Cover the encoder at the back of a servo motor, and carry its connector. Heights run rearward from the bracket's face, on which the cover stands. The bracket has a 121.92 mm spigot, 5 mm high, with an O-ring of 1.5 mm cord in a groove 1.15 deep, and M4 threads at radius 68.5, at 37.5 degrees either side of the x axis, both ends. Encoder and wiring fill a 55 mm radius up to height 31. On the -y side sits a receptacle with a 38.1 mm square flange, M3 screws 29.36 apart and a rear shell of 28.5 mm; it is centred at height 20, and its flange lies 73.35 from the axis on a gasket squeezed to 0.85. There are 64 mm of room behind the bracket. Coolant splashes it, it must be watertight to IP67, and 2,000 are needed a year.

A pressed steel cap would be lighter, but it gives no metal for the connector's threads. I cast the cover in A356 with its boss in one piece; a gravity die with one slide for the boss suits 2,000 a year.

The mouth is turned to 122 mm, which squeezes the O-ring by about a fifth, with a lead-in for it. The ceiling's underside is at height 33, 2 mm above the wiring, and the top is 3 mm thick.

Four lugs outside the seal take the M4 screws, with seats at height 13, so no screw hole leads inside.

The boss is 41 mm wide and is milled flat at 72.5, which puts the flange at 73.35 over its gasket. Its cored hole is about 29.2 mm at the mouth for the 28.5 shell, and the M3 threads are blind, 6 mm deep. Low ribs stand on the barrel at 15 degree steps, except at the lugs and the boss.

The model, in build123d:

```python
"""Encoder cover."""

from collections import namedtuple
from math import cos, radians, sin, tan
from build123d import *

STOCK = 1.2  # on the machined faces of gravity die castings
LEAD = 0.5  # lead-in chamfer
PITCH = {2.5: 0.45, 3: 0.5, 4: 0.7, 6: 1.0, 8: 1.25}  # ISO coarse threads
CLEARANCE = {2.5: 2.9, 3: 3.4, 4: 4.5, 6: 6.6, 8: 9.0}
DRILL_POINT = 140
RUN_OUT = 3
COVER_BORE = 122
COVER_SPIGOT_H = 5
COVER_D, COVER_H, COVER_TOP_T, COVER_DRAFT, COVER_EDGE_R = 131, 36, 3, 1, 1.5
FIN_D, FIN_W, FIN_H, FIN_STEP = 135, 3, 32, 15
LUG_ANGLE, LUG_R, LUG_W, LUG_H, LUG_FLARE, LUG_SCREW_R = 37.5, 74.5, 10, 34, 35, 68.5
LUG_ANGLES = [LUG_ANGLE, 180 - LUG_ANGLE, 180 + LUG_ANGLE, -LUG_ANGLE]
LUG_SEAT_Z = 13
LUG_SEAT_D = 7.5
BOSS_W, BOSS_H, BOSS_Y, BOSS_BACK_Y, BOSS_R, BOSS_AXIS_Z = 41, 40, 72.5, 47, 4, 20
BOSS_BORE, BOSS_BORE_Y, BOSS_THREAD = 29.5, 51, 6
Shell = namedtuple("Shell", "flange holes hole_d thread bore rear ring ring_end nut_end back back_end clamp_thread clamp clamp_end "
                            "saddle_at saddle_gap screws screw_d screw_l sleeve sleeve_bore sleeve_end pin_d turn hand")
SIGNAL = Shell(flange=38.1, holes=29.36, hole_d=3.1, thread=31.75, bore=27.3, rear=28.5, ring=37.3, ring_end=20, nut_end=29, back=34, back_end=39,
               clamp_thread=30.2, clamp=35, clamp_end=54, saddle_at=60, saddle_gap=4, screws=27.4, screw_d=3, screw_l=28,
               sleeve=19, sleeve_bore=15.8, sleeve_end=107, pin_d=1.6, turn=53, hand=-1)  # shell size 20
UP = (Align.CENTER, Align.CENTER, Align.MIN)
DOWN = (Align.CENTER, Align.CENTER, Align.MAX)


def polar(r, angle):
    return r * cos(radians(angle)), r * sin(radians(angle))


def lean(height, angle):
    return height * tan(radians(angle))


def square(side):
    return [(sx * side / 2, sy * side / 2) for sx, sy in ((1, 1), (-1, 1), (-1, -1), (1, -1))]


def outline(points, plane=Plane.XY):
    """A closed sketch through points; a third number rounds that corner."""
    with BuildSketch() as sketch:
        corners = [p[:2] for p in points]
        area = sum(a[0] * b[1] - b[0] * a[1] for a, b in zip(corners, corners[1:] + corners[:1]))
        Polygon(*(corners if area > 0 else corners[::-1]), align=None)
        for x, y, radius in (p for p in points if len(p) > 2):
            fillet(sketch.vertices().sort_by_distance((x, y, 0))[0], radius)
    return plane * sketch.sketch


def section(points):
    """Half section for a revolve about z, from (diameter, z) or (diameter, z, corner radius)."""
    return outline([(p[0] / 2, *p[1:]) for p in points], Plane.XZ)


def drill_depth(d, thread, run_out=RUN_OUT):
    """Full-diameter depth of the hole under a blind thread."""
    return thread + run_out * PITCH[d]


def point_length(d):
    return d / 2 / tan(radians(DRILL_POINT / 2))


def drilled(d, depth):
    """What a drill takes out, from z = 0 downward."""
    with BuildPart() as hole:
        revolve(section([(0, 0), (d, 0), (d, -depth), (0, -depth - point_length(d))]), Axis.Z)
    return hole.part


def tap_drill(d):
    return {2.5: 2.05, 3: 2.5, 4: 3.3, 6: 5.0, 8: 6.8}[d]


def tapped(d, thread, run_out=RUN_OUT):
    """A blind tapped hole, from z = 0 downward."""
    with BuildPart() as hole:
        Cylinder(d / 2, thread, align=DOWN)
        add(drilled(tap_drill(d), drill_depth(d, thread, run_out)))
    return hole.part


def front_plane(y, z=0):
    """Looks out of the connector side at distance y from the axis; its own y runs along the shaft."""
    return Plane((0, -y, z), x_dir=(1, 0, 0), z_dir=(0, -1, 0))


COVER_CORE_D = COVER_BORE - 2 * STOCK
COVER_MOUTH = [(COVER_BORE + 1, 0), (COVER_BORE, 1), (COVER_BORE, COVER_SPIGOT_H + LEAD), (COVER_BORE - 4, COVER_SPIGOT_H + 2.5)]


def cover_outside():
    """Barrel, fins, screw lugs and connector boss, before anything is cored out."""
    lug_root = COVER_D / 2 - 4
    lug_half = LUG_W / 2 + lean(LUG_R - lug_root, LUG_FLARE)
    fins = [a for a in (FIN_STEP * (k + 0.5) for k in range(360 // FIN_STEP))
            if abs(a - 270) > FIN_STEP and all(abs(a - b % 360) > 1 for b in LUG_ANGLES)]
    base = Plane.XY.offset(-STOCK)
    with BuildPart() as body:
        revolve(section([(0, -STOCK), (COVER_D, -STOCK), (COVER_D - 2 * lean(COVER_H + STOCK, COVER_DRAFT), COVER_H, COVER_EDGE_R), (0, COVER_H)]), Axis.Z)
        with BuildSketch(base):
            with Locations(*[Rot(0, 0, a) * Pos(FIN_D / 2 - FIN_W, 0) for a in fins]):
                SlotOverall(2 * FIN_W, FIN_W)
        extrude(amount=FIN_H + STOCK, taper=COVER_DRAFT)
        for angle in LUG_ANGLES:
            lug = outline([(lug_root, -lug_half), (LUG_R, -LUG_W / 2, 2), (LUG_R, LUG_W / 2, 2), (lug_root, lug_half)], base.rotated((0, 0, angle)))
            extrude(lug, LUG_H + STOCK, taper=COVER_DRAFT)
        side = BOSS_W / 2 - lean(BOSS_H + STOCK, COVER_DRAFT)
        extrude(outline([(-BOSS_W / 2, -STOCK), (BOSS_W / 2, -STOCK), (side, BOSS_H, BOSS_R), (-side, BOSS_H, BOSS_R)], front_plane(BOSS_BACK_Y)),
                BOSS_Y + 2 * STOCK - BOSS_BACK_Y, dir=(0, -1, 0))
        # draft on the back of the boss and on its face
        extrude(outline([(-BOSS_BACK_Y, COVER_H), (-BOSS_BACK_Y - 1, BOSS_H + 1), (1 - BOSS_BACK_Y, BOSS_H + 1), (1 - BOSS_BACK_Y, COVER_H)], Plane.YZ),
                BOSS_W, both=True, mode=Mode.SUBTRACT)
        face = BOSS_Y + 2 * STOCK
        extrude(outline([(-face, -STOCK), (STOCK - face, BOSS_H + 1), (-face - 1, BOSS_H + 1), (-face - 1, -STOCK)], Plane.YZ), BOSS_W / 2 + 0.5, both=True, mode=Mode.SUBTRACT)
    return body.part


def cover_core():
    ceiling = COVER_H - COVER_TOP_T
    with BuildPart() as core:
        revolve(section([(0, -STOCK), (COVER_CORE_D + 0.6, -STOCK), (COVER_CORE_D + 0.6 - 2 * lean(ceiling + STOCK, 1.8), ceiling, 2), (0, ceiling)]), Axis.Z)
    return core.part


def cover_side_core():
    """The way for the harness through the boss."""
    depth = BOSS_Y + 3 * STOCK - BOSS_BORE_Y
    with BuildPart() as core:
        with Locations(front_plane(BOSS_BORE_Y, BOSS_AXIS_Z)):
            Cone(BOSS_BORE / 2 - lean(depth, 2), BOSS_BORE / 2, depth, align=UP)
    return core.part


def cover_casting():
    with BuildPart() as casting:
        add(cover_outside())
        add(cover_core(), mode=Mode.SUBTRACT)
        add(cover_side_core(), mode=Mode.SUBTRACT)
    return casting.part


with BuildPart() as cover:
    add(cover_casting())
    revolve(section([(0, -2), (2 * COVER_D, -2), (2 * COVER_D, 0), *COVER_MOUTH, (0, COVER_MOUTH[-1][1])]), Axis.Z, mode=Mode.SUBTRACT)
    with Locations(*[polar(LUG_SCREW_R, a) for a in LUG_ANGLES]):
        Cylinder(CLEARANCE[4] / 2, LUG_SEAT_Z, align=UP, mode=Mode.SUBTRACT)
        with Locations((0, 0, LUG_SEAT_Z)):
            Cylinder(LUG_SEAT_D / 2, COVER_H, align=UP, mode=Mode.SUBTRACT)
    with Locations(front_plane(BOSS_Y, BOSS_AXIS_Z)):
        Box(2 * BOSS_W, 2 * BOSS_H, 3, align=UP, mode=Mode.SUBTRACT)
        with Locations(*square(SIGNAL.holes)):
            add(tapped(3, BOSS_THREAD), mode=Mode.SUBTRACT)

result = cover.part
```
